- Lid on top of a robot's forearm; carries the valves and the tool's connections.
- Datum: wrist centre; x toward the tool, y left, z up.
- Recess in the forearm: x -160.3 to -81.7, y -36.3 to 49.3, corners 10.3. Over a 0.4 mm gasket, the lid has z = 43 to 46; its top must not stand proud. The forearm's top is crowned: z = 46 along its middle, about 45.5 along the lid's left edge and 44.9 at the lid's rear left corner.
- M3 threads in the forearm at (-155, ±22) and (-87, ±22).
- Valve block, 95 g, hanging below: M3 threads at (-138, -10) and (-104, -10).
- Hose elbow: thread M16 x 1, at (-130, 37). The hose tugs as the wrist bends 120 degrees each way.
- Network socket: thread M10 x 0.75, from below, at (-141.5, 17).
- Splashes; in the arm's colour.
- 1,000 a year.

Everything here hangs on one flat piece, so valves, socket and hose elbow can be fitted on the bench and go in as a unit.

I laser-cut it from 3 mm 5052 sheet, 78 x 85 mm with 10 mm corners. That leaves 0.3 mm to the recess all round.

At z = 43 to 46 the top is level with the forearm's crest, but the forearm falls away beside the flat lid, which stands about 0.5 mm proud along its left edge and 1.1 mm at the rear left corner. So I ask the forearm's designer for a recess 1.1 mm deeper, with its floor at z = 41.5. In it the lid lies at z = 41.9 to 44.9: level with the forearm at that corner, 0.6 mm below it along the left edge and 1.1 mm below the crest. The valve block goes down with the lid, and still clears the motors under it by 2.9 mm.

That floor alone would cut into an M2.5 thread for the left belt cover, at x = -112, which reaches up to z = 41.75. So I also ask the designers of forearm, belt covers and their gaskets to move the covers' screws at x = -112 in by 1.1 mm, from z = ±40.5 to ±39.4; that keeps the present 0.85 mm of metal above the thread. The lid's own shape is the same at either depth. To keep their heads from standing up, all six M3 screws are countersunk, four into the forearm and two into the valve block.

The hose elbow and the socket screw straight into the plate. Their fine pitches make this possible: 3 mm of metal gives three turns of M16 x 1 and four of M10 x 0.75. With coarse threads I would need nuts or bosses. The hose's tug goes through the plate into the four outer screws.

Aluminium keeps the forearm light, and the plate is painted together with the castings.

The model, in CadQuery:

```python
"""Interface plate. x and y run from the wrist centre; z = 0 is the plate's underside."""

import cadquery as cq

CLEARANCE = {2.5: 2.9, 3: 3.4, 4: 4.5, 5: 5.5, 6: 6.6, 10: 11}
TOP_PLATE = (-160, -82, -36, 49)
TOP_T = 3
TOP_SCREWS = [(-155, -22), (-155, 22), (-87, -22), (-87, 22)]
HOSE_AT = (-130, 37)
FITTING_M = 16
VALVE_SCREWS = [(-138, -10), (-104, -10)]
NETWORK_AT = (-141.5, 17)

x0, x1, y0, y1 = TOP_PLATE

plate = (
    cq.Workplane("XY", origin=(x0, y0, 0))
    .box(x1 - x0, y1 - y0, TOP_T, centered=False)
    .edges("|Z")
    .fillet(10)
)

plate = (
    plate.faces(">Z")
    .workplane(origin=(0, 0, 0))
    .pushPoints(TOP_SCREWS + VALVE_SCREWS)
    .cskHole(CLEARANCE[3], 6.8, 90)
)

# Threads at their major diameter
plate = (
    plate.faces(">Z")
    .workplane(origin=(0, 0, 0))
    .pushPoints([HOSE_AT])
    .hole(FITTING_M)
    .faces(">Z")
    .workplane(origin=(0, 0, 0))
    .pushPoints([NETWORK_AT])
    .hole(10)
)

result = plate
```
